Design the moving conductor that closes one pole of a contactor by joining two fixed contacts, at 63 A. From its middle, the 5 mm contact tips are centred 8 mm to either side. A plastic carrier holds it in a window 7.9 mm wide, on a 1.9 mm peg at the centre; it is threaded in endwise through a 4.2 mm gap between that peg and the spring's. A 4 mm spring presses on its back with 2.3 N as the tips touch and 6.9 N when the magnet is closed, and both tips must then bear. Arc chutes begin 11.8 mm from the middle, and ribs in front of them, from 10.65 to 11.75 mm, reach to within 3.3 mm of the centreline. With two poles in each unit, 400,000 are needed a year.

A straight bar that breaks the circuit at both ends needs no flexible braid. I blank it from copper, weld on its tips and silver plate it.

It is 7.5 mm wide, so the carrier's window keeps it from turning, and 2.5 mm thick, which with the 1 mm tips passes the 4.2 mm gap at assembly. The weakest section is beside the centre hole: 63 / ((7.5 - 2.2) × 2.5) = 4.8 A/mm².

The hole is 2.2 mm for a 1.9 mm peg. That play lets the bar tilt under its spring until both tips bear, even if one has worn more.

At 22 mm long, the bar extends 0.5 mm past the tips and ends 0.8 mm before the chutes. Square corners would strike the ribs in front of the chutes; corners of 2.5 mm radius pass them with about 0.5 mm to spare.

The model, in build123d:

```python
"""Bridge."""

from build123d import *

ADD = Mode.ADD
CUT = Mode.SUBTRACT
COPPER = 2.5
PEG_D = 2.2
BRIDGE_W = 7.5
BRIDGE_L = 22


def symmetric(points):
    """Half an outline, completed about its first axis."""
    return points + [(a, -b) for a, b in reversed(points)]


def widths(*rows):
    """A symmetric outline in y and z, from rows of (z, width)."""
    return [(y, z) for z, y in symmetric([(z, width / 2) for z, width in rows])]


def rectangle(width, height):
    return widths((-height / 2, width), (height / 2, width))


BRIDGE_BLANK = rectangle(BRIDGE_W, BRIDGE_L), COPPER, 2.5


def facing(x, y=0, z=0):
    """The sketch plane at x[0] that looks toward x[1]."""
    return Plane((x[0], y, z), x_dir=(0, 1, 0), z_dir=(x[1] - x[0], 0, 0))


def peg(x, y, z, d, mode=ADD, draft=0):
    """A peg or hole that narrows from x[0] to x[1]."""
    with BuildSketch(facing(x, y, z)) as sketch:
        Circle(d / 2)
    return extrude(sketch.sketch, abs(x[1] - x[0]), taper=draft, mode=mode)


def blank(outline, t, radius, *holes):
    """A flat stamping with rounded corners; holes are (z, diameter)."""
    with BuildPart() as flat:
        with BuildSketch(Plane.YZ) as sketch:
            Polygon(*outline, align=None)
            fillet(sketch.vertices(), radius)
        extrude(amount=t, dir=(1, 0, 0))
        for z, d in holes:
            peg((0, t), 0, z, d, CUT)
    return flat.part


result = blank(*BRIDGE_BLANK, (0, PEG_D))
```
